The equipment tower is screwed down onto the cart's welded base frame, and I need the threaded piece that receives each screw.

Take the top of the frame tube as zero. The tube is 40 x 40 mm with 3 mm walls and has a 16 mm hole straight through top and bottom. A plastic skin, 4 mm thick, lies on it with a 23 mm hole round your part. On the skin lies the tower's 10 mm aluminium plate, with 9 mm holes for M8 screws that reach 15 mm below the plate.

Eight of these must line up with one plate after the frame has been welded. A push on the tower pulls about 200 N on one, on top of the screw's own preload. The frame is steel and gets coated. We need 2,000 a year.

The screw's preload is the real load, and it must not pass through the plastic skin, which would creep and let the joint go loose. So the part has a head 22 mm across and 4 mm high. It rests on the tube and ends level with the skin, and the plate clamps on steel.

The body is 15.8 mm across, an easy fit in the 16 mm hole, and 40 mm long, so it reaches through both walls and is held at top and bottom. S235 welds well to the frame, and a round part with one shoulder is plain turning from bar.

The M8 thread is 18 mm deep for 15 mm of screw. It is drilled and tapped through a jig after welding, because weld shrinkage would otherwise use up the 0.5 mm of play in the plate's holes. Small chamfers at the foot and head help it into the tube and the skin.

CAD program (CadQuery, mm):

```python
"""Tower insert."""

import cadquery as cq

PITCH = {3: 0.5, 4: 0.7, 5: 0.8, 6: 1.0, 8: 1.25, 12: 1.75}
CORE = {3: 2.5, 4: 3.3, 5: 4.2, 6: 5.0, 8: 6.8, 12: 10.2}
SHELL_T = 4
TUBE = 40
INSERT_D = 16
INSERT_HEAD = 22
INSERT_THREAD = 18


def tapped(d, depth):
    """A blind thread that runs down from z = 0, and the three pitches of core hole under it."""
    thread = cq.Workplane("XY").circle(d / 2).extrude(-depth)
    core = cq.Workplane("XY").circle(CORE[d] / 2).extrude(-(depth + 3 * PITCH[d]))
    return thread.union(core)


r, head = INSERT_D / 2 - 0.1, INSERT_HEAD / 2
result = (
    cq.Workplane("XZ")
    .polyline([(0, -TUBE), (r - 0.5, -TUBE), (r, 0.5 - TUBE), (r, 0), (head, 0), (head, SHELL_T - 0.5), (head - 0.5, SHELL_T), (0, SHELL_T)])
    .close()
    .revolve(360, (0, 0, 0), (0, 1, 0))
    .cut(tapped(8, INSERT_THREAD).translate((0, 0, SHELL_T)))
)
```
